A coreless motor drives a drone's rotor through one right-angle gear stage, and this is the small gear on the motor. The shaft is 1.0 mm, knurled, and stands 3.7 mm out of the motor's face. The rotor axis crosses it at 90°, 6.3 mm from that face.

The mating gear is a 24-tooth crown gear of nylon, module 0.3, 20° pressure angle. Its teeth lie between 3.6 and 4.3 mm from the rotor axis, and its hub is 3.1 mm across. The tooth tips come within 1.55 mm of the motor's axis, and the roots between them lie 2.23 mm from it; in flight the gear lifts 0.13 mm nearer. The rotor should turn about 2.2 times slower than the motor.

The motor gives up to 1.7 mN m and runs at 30,000 rpm in hover, 55,000 rpm free. The teeth are greased once, for life. Make 400,000 a year.

24 teeth at a reduction of about 2.2 call for 11 teeth here. Acetal runs well against nylon, and moulding forms such small teeth without cutting.

Eleven teeth are fewer than the 17 at which a 20° gear starts to be undercut. I shift the profile outward by 0.3 module, which thickens the roots. The tip diameter becomes 4.08 mm and the root 2.73 mm, leaving 0.86 mm of plastic round the shaft. With the crown gear lifted, this gear's tips clear the crown's roots by 2.23 - 0.13 - 2.04 = 0.06 mm, and the crown's tips clear the roots here by about as much. At the pitch radius of 1.65 mm the tooth force is 1.7 / 1.65 = 1.0 N.

The gear is 3 mm long and sits flush with the shaft's end. It then spans 2.6 to 5.6 mm from the rotor axis: the whole width of the crown teeth, and 1 mm clear of the hub.

The bore is 0.97 ±0.02 mm, which leaves every gear 0.01 to 0.05 mm tight on the knurl, which carries the torque. A moulded bore of this size varies by about ±0.02 mm, so at 0.99 mm some gears would be up to 0.01 mm loose and slip. About half of the squeeze reaches the teeth: the tightest gear grows by 0.013 mm in radius, which still leaves 0.04 mm of clearance at tips and roots. A small lead at its mouth starts it on the shaft.

The model, in CadQuery:

```python
"""Pinion. Involute spur pinion along z, with a tooth on +x. z = 0 is the end toward the motor, 0.7 mm from the motor's face. It is pressed on flush: the flat ram stops on the motor shaft's end."""

import math
import cadquery as cq


def cos(degrees):
    return math.cos(math.radians(degrees))


MOTOR_SHAFT_D = 1
MODULE = 0.3
PINION_TEETH = 11
PRESSURE = 20
SHIFT = 0.3
PINION_TIP_R, PINION_ROOT_R, PINION_L = MODULE * (PINION_TEETH / 2 + 1 + SHIFT), MODULE * (PINION_TEETH / 2 - 1.25 + SHIFT), 3
PINION_TIGHT = 0.03  # interference on the knurl; the moulded bore varies by 0.02 either way


def pinion_half_angle(r):
    """Half the angle, in radians, that a pinion tooth fills at radius r."""
    involute = lambda angle: math.tan(angle) - angle
    base, pressure = MODULE * PINION_TEETH / 2 * cos(PRESSURE), math.radians(PRESSURE)
    return (math.pi / 2 + 2 * SHIFT * math.tan(pressure)) / PINION_TEETH + involute(pressure) - involute(math.acos(min(base / r, 1)))


base = MODULE * PINION_TEETH / 2 * cos(PRESSURE)
polar = lambda r, angle: (r * math.cos(angle), r * math.sin(angle))
radii = [base + (PINION_TIP_R - base) * k / 4 for k in range(5)]
pitch = 2 * math.pi / PINION_TEETH

# The flanks run radially from the root circle to the base circle, then as involutes to the tip
outline = cq.Workplane("XY").moveTo(*polar(PINION_ROOT_R, -pinion_half_angle(PINION_ROOT_R)))
for tooth in range(PINION_TEETH):
    middle = tooth * pitch
    flanks = [[polar(r, middle + way * pinion_half_angle(r)) for r in radii] for way in (-1, 1)]
    outline = (
        outline.lineTo(*flanks[0][0])
        .spline(flanks[0][1:], includeCurrent=True)
        .threePointArc(polar(PINION_TIP_R, middle), flanks[1][-1])
        .spline(flanks[1][-2::-1], includeCurrent=True)
        .lineTo(*polar(PINION_ROOT_R, middle + pinion_half_angle(PINION_ROOT_R)))
        .threePointArc(
            polar(PINION_ROOT_R, middle + pitch / 2),
            polar(PINION_ROOT_R, middle + pitch - pinion_half_angle(PINION_ROOT_R)),
        )
    )
pinion = outline.close().extrude(PINION_L)

bore = (MOTOR_SHAFT_D - PINION_TIGHT) / 2
pinion = pinion.cut(
    cq.Workplane("XZ")
    .polyline([(0, 0), (bore + 0.15, 0), (bore, 0.25), (bore, PINION_L), (0, PINION_L)])
    .close()
    .revolve(360, (0, 0, 0), (0, 1, 0))
)

result = pinion
```
